Behind the motor of a balancing machine the casing's rear wall has an opening, 360 mm wide and 340 high with corners of 15 mm radius. We need the lid for it, 60 a year.

Fitters take it off to wire the motor and to tension the belt. Closed, it keeps fingers from the belt and lets the motor's warm air out. That air rises through the base and should leave in the upper part of the opening.

From the opening's centre, eight M5 threads stand in the wall at ±195 across and ±185 up, at the corners and the middles of the sides. The lid lies on the wall's outer face and carries only its own weight, but the casing shakes at up to 2500 r/min. The workshop is dusty, at 5 to 40 °C.

Nothing loads this lid, so it is a flat plate of 1.5 mm DC01, cut by laser and powder coated, without a bend.

At 420 x 400 mm it laps the opening by 30 mm all round, which carries the edge 15 mm past the screws. Eight holes of 5.5 mm pass the M5 screws. Those at mid-side halve the free edges to 195 and 185 mm, which helps the thin plate to lie close on a shaking wall.

The warm air leaves by 15 slots of 90 x 6 mm, in three columns and five rows, about 80 cm² in all. They lie from 94 to 156 mm above the centre, near the top of the opening but wholly inside it, so the wall covers none of them. At 6 mm wide they keep out a finger. Strips of 8 mm between the rows and 20 between the columns hold the plate together there.

The part in FreeCAD (millimetres):

```python
"""Motor hatch."""

import FreeCAD as App
import Part
from FreeCAD import Vector

CLEAR = {3: 3.4, 4: 4.5, 5: 5.5, 6: 6.6, 8: 9, 10: 11, 12: 13.5}  # ISO 273 medium
SHEET = 1.5


def grid(us, vs):
    return [(u, v) for u in us for v in vs]


PANEL_R = 15
HATCH_W = 420
HATCH_H = 400
HATCH_SCREWS = [p for p in grid((-195, 0, 195), (-185, 0, 185)) if p != (0, 0)]
HATCH_VENT, HATCH_VENT_Z = (90, 6), 125


def pierce(sheet, points, d):
    """Round holes in a sheet."""
    return sheet.cut([Part.makeCylinder(d / 2, SHEET, Vector(x, y, 0)) for x, y in points])


def slot(x, y, length, width):
    """Slot cutter with round ends, centred on x, y."""
    r = width / 2
    a = length / 2 - r
    edges = [
        Part.LineSegment(Vector(-a, -r, 0), Vector(a, -r, 0)).toShape(),
        Part.Arc(Vector(a, -r, 0), Vector(a + r, 0, 0), Vector(a, r, 0)).toShape(),
        Part.LineSegment(Vector(a, r, 0), Vector(-a, r, 0)).toShape(),
        Part.Arc(Vector(-a, r, 0), Vector(-a - r, 0, 0), Vector(-a, -r, 0)).toShape(),
    ]
    cutter = Part.Face(Part.Wire(edges)).extrude(Vector(0, 0, SHEET))
    return cutter.translated(Vector(x, y, 0))


hatch = Part.makeBox(HATCH_W, HATCH_H, SHEET, Vector(-HATCH_W / 2, -HATCH_H / 2, 0))
corners = [e for e in hatch.Edges if abs(e.Length - SHEET) < 1e-6]
hatch = hatch.makeFillet(PANEL_R, corners)
hatch = pierce(hatch, HATCH_SCREWS, CLEAR[5])
vents = grid((-110, 0, 110), [HATCH_VENT_Z + 14 * i for i in range(-2, 3)])
hatch = hatch.cut([slot(x, y, *HATCH_VENT) for x, y in vents])

result = hatch
Part.show(result)
```
